This piece insulates the rear end of a wound stator and supports its terminal board. Heights are from the stack; x points to the connector.

- Eight stems 1.9 mm wide at 45 degrees, bore 11 mm, yoke flats at 8.7 mm.
- 0.2 mm slot films beside the stems stand 0.25 mm out; beyond 8.0 mm from the axis they are cut back, 1.6 mm into the slot.
- Coils: 39 turns of 0.2 mm wire; the needle needs a 1 mm lane.
- Four pins, 0.5 x 3 mm, from height 0.5 mm, at (4.63, ±7.60) and (-7.60, ±4.63). Three turns of wire go round each, under the board.
- Board: 0.8 mm thick, underside at 2.2 mm, tab 8.4 mm wide to x 10.9 mm, two ears from x 6 to 8.7 mm, 11.4 mm over both; connector tails reach down to 1.5 mm.
- Cap: hub radius 5.9 mm; octagonal walls 8.8 mm from the axis, the flats toward ±y and -x widened to 11.7 mm as lobes round the pins; opening for the tab 10.3 mm wide.
- 130 °C; 50,000 a year.

Coil formers, pin carrier and board holder are all needed at the same end, so one PA6 moulding combines them. Heat ageing near 130 °C is to be tested.

The formers are saddles 2.3 mm wide between flanges and an octagonal outer wall, with 1 mm lanes for the needle. Tongues on the wall enter the slots by 1.5 mm and locate the piece.

Each pin has a boss 1.5 mm high with a 0.46 mm hole, 0.04 mm under the pin's size, so it holds by its press fit. From the boss to the board's underside there is 0.7 mm, enough for three turns of 0.2 mm wire. Beside each pin the wall is cut down to the boss, so the wire can reach it.

Toward the connector a tray 9.8 mm wide stands out from the wall, reaching x 11.6 mm. Its floor is 0.6 mm thick and lies 0.9 mm below the connector's tails. A rim round the end surrounds the board's tab.

The part in FreeCAD (millimetres):

```python
"""Rear insulator."""

import math
import FreeCAD as App
import Part
from FreeCAD import Vector

FRAME = 20
POLES = 8
BORE_D = 11
YOKE_IN = 8.7  # from the axis to the yoke's inner flats
STEM_W = 1.9  # of the stator's poles
WALL = 0.6
SLOT_PLAY = 0.05  # from the insulators to the iron
LINER_T = 0.2
LINER_PROUD = 0.25  # its ears stand out of the stack, under the saddles and flanges
LINER_PLAY = 0.1  # at each end
TONGUE_L = 1.5  # the outer wall runs on into each slot, and locates the insulator on the yoke and the stems
TONGUE_LEAD_IN = 0.3
FLANGE_H = 2.2
FLANGE_W = 4.2
FLANGE_R = 6  # from the axis to its hollow face, clear of the caps' hubs
SADDLE_H = 0.7
SADDLE_R = 0.3
NEEDLE_LANE = 1  # free between the flanges and out to the wall, for a winding needle of 0.6
COIL_IN = 6.5  # from the axis
TERMINAL_AT = (8.65, 2.1)  # along a pole and across it
TERMINAL_D = 0.5
TERMINAL_GRIP = 0.04
TERMINAL_FOOT = 0.5  # from the stack to the pin
BOSS_D = 1.4
BOSS_H = 1.5  # above it the wire is wrapped three times round the pin
WRAP_ROOM = 0.8  # from the pin to where the wall rises again
HOLDER_W = 9.8
HOLDER_TO = 11.6  # from the axis
RIM_FROM = 9.3  # clear of the board's ears
BOARD_T = 0.8
POLE_ANGLE = 360 / POLES
WALL_OUT = YOKE_IN - SLOT_PLAY
COIL_OUT = WALL_OUT - WALL
SADDLE_W = STEM_W + 2 * LINER_T
NECK_H = LINER_PROUD + LINER_PLAY
TERMINALS = {"A+": (7, -1), "A-": (5, -1), "B+": (1, 1), "B-": (3, 1)}  # the pole behind which each pin stands, and on which side


def tan(degrees):
    return math.tan(math.radians(degrees))


def polar(r, degrees):
    return r * math.cos(math.radians(degrees)), r * math.sin(math.radians(degrees))


def turned(point, degrees):
    c, s = polar(1, degrees)
    return point[0] * c - point[1] * s, point[0] * s + point[1] * c


def on_terminal(name, z=0):
    pole, side = TERMINALS[name]
    x, y = turned((TERMINAL_AT[0], side * TERMINAL_AT[1]), pole * POLE_ANGLE)
    return Vector(x, y, z)


def on_pole(shape, pole):
    return shape.rotated(Vector(0, 0, 0), Vector(0, 0, 1), pole * POLE_ANGLE)


def octagon(to_flat, z, height):
    r = to_flat / math.cos(math.radians(POLE_ANGLE / 2))
    points = [Vector(*polar(r, (i + 0.5) * POLE_ANGLE), z) for i in range(POLES)]
    return Part.Face(Part.makePolygon(points + points[:1])).extrude(Vector(0, 0, height))


def outward_box(length, width, height, x=0, z=0):
    return Part.makeBox(length, width, height, Vector(x, -width / 2, z))


def round_top(box, top, radius):
    """Round the two upper edges that run along x."""
    edges = [e for e in box.Edges if e.CenterOfMass.z > top - 1e-3 and abs(e.CenterOfMass.y) > 1e-3]
    return box.makeFillet(radius, edges)


def bobbin():
    """Eight coil formers in one ring; nothing stands in the slots between the bore and the outer wall."""
    # the saddle that the wire turns over
    saddle = outward_box(COIL_OUT - COIL_IN, SADDLE_W, SADDLE_H - NECK_H, COIL_IN, NECK_H)
    saddle = round_top(saddle, SADDLE_H, SADDLE_R)
    # its neck stands on the stem, between the liners' ears
    neck = outward_box(COIL_OUT - BORE_D / 2, STEM_W - 2 * SLOT_PLAY, NECK_H, BORE_D / 2)
    flange = outward_box(COIL_IN - BORE_D / 2, FLANGE_W, FLANGE_H - NECK_H, BORE_D / 2, NECK_H)
    flange = round_top(flange, FLANGE_H, WALL)
    former = saddle.multiFuse([neck, flange]).removeSplitter()
    # the cylinder's seam is kept away from the former
    former = former.cut(on_pole(Part.makeCylinder(FLANGE_R, FLANGE_H), POLES / 2))
    lane = outward_box(COIL_OUT, NEEDLE_LANE, FLANGE_H)
    for side in (0.5, -0.5):
        former = former.cut(on_pole(lane, side))

    # tongues
    slot = outward_box(FRAME, STEM_W + 2 * SLOT_PLAY, TONGUE_L, 0, -TONGUE_L)
    blank = octagon(WALL_OUT, -TONGUE_L, TONGUE_L)
    for pole in range(POLES):
        blank = blank.cut(on_pole(slot, pole))
    tongues = []
    for tongue in blank.Solids:
        edges = [e for e in tongue.Edges if e.CenterOfMass.z < -TONGUE_L + 1e-3]
        tongues.append(tongue.makeChamfer(TONGUE_LEAD_IN, edges))

    ring = octagon(WALL_OUT, 0, FLANGE_H).multiFuse(tongues)
    ring = ring.cut(octagon(COIL_OUT, -FLANGE_H, 2 * FLANGE_H)).removeSplitter()
    return ring.multiFuse([on_pole(former, pole) for pole in range(POLES)]).removeSplitter()


# holder: a tray under the board, with room for the connector's tails, and a rim round the board's tab
inside = octagon(COIL_OUT, 0, FLANGE_H)
holder = outward_box(HOLDER_TO, HOLDER_W, FLANGE_H).cut(inside)
rim = outward_box(HOLDER_TO - RIM_FROM, HOLDER_W, BOARD_T, RIM_FROM, FLANGE_H)
insulator = bobbin().multiFuse([holder, rim]).removeSplitter()
insulator = insulator.cut(outward_box(HOLDER_TO - WALL - WALL_OUT, HOLDER_W - 2 * WALL, FLANGE_H + BOARD_T, WALL_OUT, WALL))

# a boss for each terminal pin, and above it a gap in the wall for the wire's wraps
bosses = []
for name, (pole, side) in TERMINALS.items():
    boss = on_pole(Part.makeCylinder(BOSS_D / 2, BOSS_H), pole + POLES / 2)  # its seam faces the axis
    bosses.append(boss.translated(on_terminal(name)).cut(inside))
insulator = insulator.multiFuse(bosses).removeSplitter()
gap_from, gap_to = TERMINAL_AT[1] - WRAP_ROOM, COIL_OUT * tan(POLE_ANGLE / 2)
for name, (pole, side) in TERMINALS.items():
    corner = Vector(COIL_OUT, min(side * gap_from, side * gap_to), BOSS_H)
    gap = Part.makeBox(2 * WALL, gap_to - gap_from, FLANGE_H, corner)
    insulator = insulator.cut(on_pole(gap, pole))
    hole = Part.makeCylinder((TERMINAL_D - TERMINAL_GRIP) / 2, BOSS_H - TERMINAL_FOOT, on_terminal(name, TERMINAL_FOOT))
    insulator = insulator.cut(hole)

result = insulator.removeSplitter()
Part.show(result)
```
